If an arc burns inside this 10 kV switch cabinet, its back wall must let the gas out at about 1.2 kPa, long before the front door gives way at 20 kPa. The cabinet is 500 mm wide and 1,850 mm high; measured from its foot and centre line, seen from the front, a partition 37 mm behind it has two windows 320 mm square, centred 1,000 and 1,600 mm up, that lead to the transformer room. Three 24 mm cables leave at x = -100, 0 and 100 mm, 150 mm up, and a 17 mm earth cable at x = -200 mm, 160 mm up; the side walls offer rear flanges 25 mm wide, the lid is screwed down at x = 200 mm, 14 mm in from the back, and 200 are needed a year.

The vents can be part of the wall itself. A laser cuts them in the flat, so they need no hinges, seals or springs. The wall is 1.5 mm galvanised sheet, 494 mm wide, and lies on the sides' rear flanges.

Four flaps, each 298 x 139 mm, stand in pairs opposite the two windows. A 1 mm slit frees three edges. Slots along the lower edge leave three webs, 8 mm wide, which bend when the pressure comes. At 1.2 kPa a flap is pushed with 0.0012 x 298 x 139 = 50 N, at a lever of 69.5 mm. The webs' plastic modulus is 24 x 1.5²/4 = 13.5 mm³, so they see 256 MPa, about where such sheet yields. An unslotted edge would need twelve times the pressure, close to what the door holds.

One window, 290 x 90 mm, takes all three cables, and a 40 mm hole takes the earth cable. The upper edge is folded 25 mm forward, between the sides' flanges, with a pilot hole for the lid's screw at x = 200 mm. A second one, at x = -200 mm, stays empty under the lid.

The model, in FreeCAD:

```python
"""MV feeder back."""

import math
import FreeCAD as App
import Part
from FreeCAD import Vector


def row(count, pitch, middle=0):
    return [middle + (k - (count - 1) / 2) * pitch for k in range(count)]


def grid(us, vs):
    return [(u, v) for u in us for v in vs]


IN = Vector(0, 1, 0)
SIDES = (-1, 1)
PILOT = {4.8: 3.8, 5.5: 4.4}
BASE = 120
SHEET, BEND_R = 2, 4  # one inside radius for all panel work
BEND_CLEAR = SHEET + BEND_R + 1
BASE_WALL = 6
FLOOR_T = 3
BEARER_TOP = BASE - BASE_WALL
FLOOR = BEARER_TOP + FLOOR_T
MV_W = 500
MV_D = 980
MV_H = 1850
MV_FEEDER = -150
MV_CABLE_Z = FLOOR + 150
GROMMET_HOLE = 40
TANK_EARTH_LEVEL = FLOOR + 160
TANK_EARTH_WAYS = (350, -100)
ARC_FLAP = 300
ARC_FLAP_Z = (850, 1450)
FLAP_WEB = 8
CAB_FLANGE = 25
CAB_T = 1.5
MECHANISM_Y = 208
LID_SCREWS = grid(row(2, 400), (MECHANISM_Y - 14, MV_D - 14))  # pilot holes; the front pair is in another wall


def plate(x0, x1, z0, z1, radius=0):
    """An upright plate, CAB_T thick, with its four corners rounded."""
    box = Part.makeBox(x1 - x0, CAB_T, z1 - z0, Vector(x0, 0, z0))
    if radius:
        corners = [e for e in box.Edges if abs(e.Vertexes[0].Y - e.Vertexes[1].Y) > CAB_T / 2]
        box = box.makeFillet(radius, corners)
    return box


def top_flange():
    """Bent sheet along the top edge."""
    start, end = CAB_FLANGE + 1 - MV_W / 2, MV_W / 2 - CAB_FLANGE - 1
    outer = BEND_R + CAB_T
    yc, zc = CAB_T - outer, MV_H - outer  # centre of the bend
    diag = math.sqrt(0.5)

    def p(y, z):
        return Vector(start, y, z)

    edges = [
        Part.LineSegment(p(CAB_T, MV_H - 20), p(CAB_T, zc)),
        Part.Arc(p(CAB_T, zc), p(yc + outer * diag, zc + outer * diag), p(yc, MV_H)),
        Part.LineSegment(p(yc, MV_H), p(-CAB_FLANGE, MV_H)),
        Part.LineSegment(p(-CAB_FLANGE, MV_H), p(-CAB_FLANGE, MV_H - CAB_T)),
        Part.LineSegment(p(-CAB_FLANGE, MV_H - CAB_T), p(yc, MV_H - CAB_T)),
        Part.Arc(p(yc, MV_H - CAB_T), p(yc + BEND_R * diag, zc + BEND_R * diag), p(0, zc)),
        Part.LineSegment(p(0, zc), p(0, MV_H - 20)),
        Part.LineSegment(p(0, MV_H - 20), p(CAB_T, MV_H - 20)),
    ]
    profile = Part.Face(Part.Wire([e.toShape() for e in edges]))
    return profile.extrude(Vector(end - start, 0, 0))


def mv_back():
    panel = plate(3 - MV_W / 2, MV_W / 2 - 3, 0, MV_H - BEND_CLEAR, 2)
    back = panel.fuse(top_flange()).removeSplitter()
    cuts = [Part.makeCylinder(PILOT[4.8] / 2, CAB_T, Vector(x, y - MV_D, MV_H - CAB_T)) for x, y in LID_SCREWS]
    half = ARC_FLAP / 2
    for z in [low + k * half for low in ARC_FLAP_Z for k in (0, 1)]:  # flaps that an arc's pressure bends open
        slit = [Vector(s * x, 0, z + v) for s in SIDES for x, v in ((half - 1, half - 11), (half - 1, 0), (half, 0), (half, half - 10))[::s]]
        cuts.append(Part.Face(Part.makePolygon(slit + slit[:1])).extrude(IN * CAB_T))
        for s in SIDES:
            x0, x1 = sorted((s * FLAP_WEB / 2, s * (half - 1 - FLAP_WEB)))
            cuts.append(plate(x0, x1, z, z + CAB_T))
    return back.cut(cuts)


piece = mv_back()
cable_z = MV_CABLE_Z - FLOOR
window = plate(-290 / 2, 290 / 2, cable_z - 90 / 2, cable_z + 90 / 2, 20)  # one window round the three cables
earth = Part.makeCylinder(GROMMET_HOLE / 2, CAB_T, Vector(-TANK_EARTH_WAYS[0] - MV_FEEDER, 0, TANK_EARTH_LEVEL - FLOOR), IN)

result = piece.cut([window, earth]).removeSplitter()
Part.show(result)
```
